We need the wheel body that carries a rubber tyre on a robot vacuum, 200,000 a year. Datum: the wheel's middle plane, plus toward the gearbox.

- Centre: a knurled brass sleeve, 6 mm outside, from −7.5 to +3.5, which will be pressed on the axle. Round it runs a groove 1.5 mm wide, centred at −2, with a floor of 5.2 mm diameter.
- Gearbox: a fixed disc of 38.6 mm diameter reaches in to +5. Run close around it to keep hair out. Beyond it a fixed plate stands at +9, and at +8.5 outside 24 mm radius.
- Tyre: 15 mm wide, 49.5 mm bore before stretching. Inside it has a groove 0.7 mm deep with a square shoulder at 0, a floor 1.2 mm wide and a ramp 2.5 mm long toward the outer face. At the outer face a lip 1.5 mm thick reaches in to 23.2 mm radius. Under the lip are twelve teeth, 3 mm high, tapering from 4.6 to 3 mm wide.

Loads are 61 N on the tread and 0.56 N m. The outer face is visible.

The hub is a dish, open toward the gearbox and flat outside but for one ring groove, moulded in ABS around the brass sleeve. ABS is tough, cheap and good-looking enough for the visible face.

The dish has a 20 mm radius, so the fixed disc stands inside it with 0.7 mm of gap. A ring on the rim reaches to +8.3 and makes that gap 3.3 mm deep.

From there to the tyre seat the rim would be 5.3 mm of solid plastic, which would sink and go out of round. A deep groove from the outer face splits it into two walls of about 1.5 mm. Six ribs tie the boss to the rim over a 2 mm web.

The seat is 50.6 mm across and stretches the tyre by 2.2 %. A 0.7 mm barb fills the tyre's groove, and a chamfered edge starts the tyre on its way. Twelve notches in that edge take the tyre's teeth, so the torque doesn't rest on friction.

The part in CadQuery (millimetres):

```python
"""Hub. A dished wheel about its middle plane: open toward the gearbox, plain outside."""

import math
import cadquery as cq


def lean(height, angle):
    """How far a drafted side leans over a height."""
    return abs(height) * math.tan(math.radians(angle))


RIB_DRAFT = 0.75
TIE = 1.2
INSIDE_R = 0.5
LEAD_IN = 0.3
TYRE_W = 15
RIM_R = 25.3
RIM_WALL, RIM_INSET, HUB_WEB = 1.5, 0.2, 2
HUB_ROOM_R, HUB_RING_R, HUB_RING_H = 20, 23.4, 0.8
HUB_BOSS_R, HUB_BOSS_TOP, HUB_RIBS, HUB_RIB_TOP = 5.5, 3.5, 6, 3
INSERT_D, INSERT_LENGTH, INSERT_GROOVE_D, INSERT_GROOVE_W = 6, HUB_BOSS_TOP + TYRE_W / 2, 5.2, 1.5
BEAD_H, BEAD_LAND, BEAD_RAMP = 0.7, 1.2, 2.5  # the barb round the rim that keeps the tyre on
RIM_LEAD_IN = 0.6
RIM_LEAD_LENGTH = 1.6
TYRE_LIP_T, TYRE_LIP_R = 1.5, 23.2  # stops on the rim's edge
KEYS, KEY_W, KEY_H, KEY_FLARE = 12, 3, 3, 15  # teeth under the lip, in notches of the rim's edge


def turned(profile):
    """Revolves an outline of (radius, level) about an upright axis."""
    return cq.Workplane("XZ").polyline(profile).close().revolve(360, (0, 0, 0), (0, 1, 0))


def rim_key(inner_r, outer_r):
    """A flared tooth under the tyre's lip, or its notch in the rim's edge: they clock the tyre and drive it"""
    low, top = TYRE_LIP_T - TYRE_W / 2, TYRE_LIP_T - TYRE_W / 2 + KEY_H
    foot = KEY_W / 2 + lean(KEY_H, KEY_FLARE)
    return (
        cq.Workplane("YZ")
        .workplane(offset=inner_r)
        .polyline([(-foot, low), (foot, low), (KEY_W / 2, top), (-KEY_W / 2, top)])
        .close()
        .extrude(outer_r - inner_r)
    )


def bead_outline(radius):
    """The barb on the rim, or its groove in the tyre: a ramp toward the wheel's outer face, a land and a square back."""
    return [(radius, -BEAD_LAND - BEAD_RAMP), (radius + BEAD_H, -BEAD_LAND), (radius + BEAD_H, 0), (radius, 0)]


def insert_outline():
    """The outside of the hub's insert, as (radius, level) about the wheel's middle plane."""
    low, radius = -TYRE_W / 2, INSERT_D / 2
    groove = [low + (INSERT_LENGTH + side * INSERT_GROOVE_W) / 2 for side in (-1, 1)]
    return [(0, low), (radius, low), (radius, groove[0]), (INSERT_GROOVE_D / 2, groove[0]), (INSERT_GROOVE_D / 2, groove[1]),
            (radius, groove[1]), (radius, HUB_BOSS_TOP), (0, HUB_BOSS_TOP)]


side, slope = TYRE_W / 2, lean(TYRE_W, RIB_DRAFT)
rim_edge, rim_side, rim_end, web, ring = RIM_R - slope / 2, side - RIM_INSET, TYRE_LIP_T - side, HUB_WEB - side, side + HUB_RING_H
groove_in, groove_out = HUB_ROOM_R + RIM_WALL - slope, rim_edge - RIM_WALL + slope
groove_floor = [(groove_in + slope, ring - 2), (groove_out - slope, ring - 2)]
dish_floor = [(HUB_ROOM_R - slope, web), (HUB_BOSS_R, web)]
lead_in = [(rim_edge - RIM_LEAD_IN, rim_end), (rim_edge, rim_end + RIM_LEAD_LENGTH)]

hub = turned([(0, -side), (groove_in, -side), *groove_floor, (groove_out, rim_end), *lead_in, *bead_outline(RIM_R), (rim_edge, rim_side),
              (HUB_RING_R, rim_side), (HUB_RING_R - 0.5, ring), (HUB_ROOM_R + LEAD_IN, ring), (HUB_ROOM_R, ring - LEAD_IN), *dish_floor,
              (HUB_BOSS_R - slope, HUB_BOSS_TOP), (0, HUB_BOSS_TOP)])
hub = (
    hub.edges("%CIRCLE")
    .filter(lambda e: min(abs(e.Center().z - level) for level in (ring - 2, web)) < 0.01)
    .fillet(INSIDE_R)
)

rib_length = HUB_ROOM_R + RIM_WALL / 2
rib = (
    cq.Workplane("XY", origin=(0, 0, web))
    .center(rib_length / 2, 0)
    .rect(rib_length, TIE)
    .extrude(HUB_RIB_TOP - web, taper=RIB_DRAFT)
)
for k in range(HUB_RIBS):
    hub = hub.union(rib.rotate((0, 0, 0), (0, 0, 1), 360 / HUB_RIBS * k))

key = rim_key(TYRE_LIP_R, RIM_R + BEAD_H)
for k in range(KEYS):
    hub = hub.cut(key.rotate((0, 0, 0), (0, 0, 1), 360 / KEYS * k))

result = hub.cut(turned(insert_outline()))
```
